Forty of these a year hold a cover plate above a turning gear, four to each robot. They stand on the flat top of a 12 mm base plate, which has M4 threads at ±60 and ±58 mm from the gear's axis. The cover is 3 mm thick with 4.5 mm holes at the same places. The gear is 122 mm across its teeth, and the highest screw head on it passes 20 mm above the base plate. The cover must clear that head and lie parallel to the base. Each place is clamped by an M4 screw to about 3 kN. Rain reaches the area, and the cover comes off now and then for cleaning.

The post only has to keep two plates apart, so it is a plain tube with one long screw through it. It is 21 mm long, which puts the cover 1 mm above the highest screw head. An M4 x 35 passes 3 mm of cover and 21 of post and has 11 mm left for the 12 mm base plate.

I turn it from 6061 bar, 10 mm outside with a 4.5 mm bore. The ends carry the clamping force. With edges broken by 0.3 mm the end face has 49 mm² left, so 3 kN presses on it with 61 MPa, well below what 6061-T6 yields at. Facing to length in the lathe gives square ends, and the four posts of a set come out alike, so the cover lies flat.

At its corner the post stands 83 mm from the gear's axis and clears the teeth by 17 mm.

The model, in OpenSCAD:

```openscad
// Holder post.

$fn = 96;

clear_m4 = 4.5;
edge = 0.3; // broken edges and lead-ins
post_d = 10;
post_l = 21;

// Half section of a tube whose edges are broken.
module ring_section(d, bore, length, edge = edge) {
    r = d / 2;
    b = bore / 2;
    polygon([
        [b + edge, 0], [r - edge, 0], [r, edge], [r, length - edge],
        [r - edge, length], [b + edge, length], [b, length - edge], [b, edge]
    ]);
}

rotate_extrude()
    ring_section(post_d, clear_m4, post_l);
```
